Needed: 3,000 a year of a strip that spaces the balls of a linear guide.

- It holds 17 steel balls of 4 mm in one row at 5 mm pitch, and must keep them in when handled during assembly. The balls turn freely and carry all the load; the strip carries none.
- It runs between a rail and a slide whose flat faces are 1.6 mm apart, 0.8 mm each side of the row. Each face has a groove along the row, 3.7 mm wide at its mouth. The rail's face reaches 2.7 mm above and below the row, the slide's at least 3.5 mm.
- At the end of the stroke 95 mm is left between its two end stops, and it should keep several millimetres of play there.
- Speed up to 0.4 m/s, greased, 0 to 60 °C.
- Any mould must open straight, without sliding cores.

The strip must snap over steel balls, slide in grease and cost little at 3,000 a year, which suits moulded acetal.

It is 1.3 mm thick in the 1.6 mm gap, 0.15 mm clear each side. That is too thin to hold a 4 mm ball well, so a rib 2 mm high thickens it to 1.8 mm along the row. The rib dips 0.1 mm into each groove.

A round pocket that narrows on both sides would lock in a straight-opening mould. Each pocket is therefore split at mid-height: the upper half is open to one side, the lower half to the other. The closed halves narrow to 3.7 mm and keep the ball both ways, while each mould half draws straight out. A 3° draft lets the halves shut against each other inside the pocket.

Pockets are 4.15 mm, so the balls turn freely with 0.85 mm of wall between them. At 86 mm long, the cage has 9 mm of play between its stops.

The part in CadQuery (millimetres):

```python
"""Ball cage. Each pocket's upper half is open to one side and its lower half to the other, so that the ribs keep the ball without an undercut."""

import math

import cadquery as cq

BALLS = 17
BALL_PITCH = 5
CAGE_L, CAGE_H, CAGE_T = 86, 6.5, 1.3
CAGE_RIB_H, CAGE_RIB_T, CAGE_RIB_R, CAGE_POCKET_D = 2, 1.8, 0.2, 4.15
SHUT_DRAFT = 3  # degrees, where the mould's halves meet in a pocket


def pocket_mouth():
    """Half a pocket, from the ball's centre outward."""
    drop = CAGE_T * math.tan(math.radians(SHUT_DRAFT))
    upper = (
        cq.Workplane("YZ")
        .polyline([(0, 0), (-CAGE_T, -drop), (-CAGE_T, CAGE_POCKET_D), (0, CAGE_POCKET_D)])
        .close()
        .extrude(CAGE_POCKET_D, both=True)
    )
    return cq.Workplane("XZ").circle(CAGE_POCKET_D / 2).extrude(CAGE_T).intersect(upper)


cage = (
    cq.Workplane("XY")
    .box(CAGE_L, CAGE_T, CAGE_H)
    .union(cq.Workplane("XY").box(CAGE_L, CAGE_RIB_T, CAGE_RIB_H))
)
cage = cage.edges("|X").sort(lambda e: e.Center().Length)[:4].fillet(CAGE_RIB_R)

balls = (
    cq.Workplane("XZ")
    .rarray(BALL_PITCH, 1, BALLS, 1)
    .sphere(CAGE_POCKET_D / 2, combine=False)
)
cage = cage.cut(balls)

near_mouth = pocket_mouth()
far_mouth = near_mouth.rotate((0, 0, 0), (1, 0, 0), 180)
for mouth in (near_mouth.val(), far_mouth.val()):
    mouths = (
        cq.Workplane("XY")
        .rarray(BALL_PITCH, 1, BALLS, 1)
        .eachpoint(lambda loc: mouth.moved(loc))
    )
    cage = cage.cut(mouths)

result = cage
```
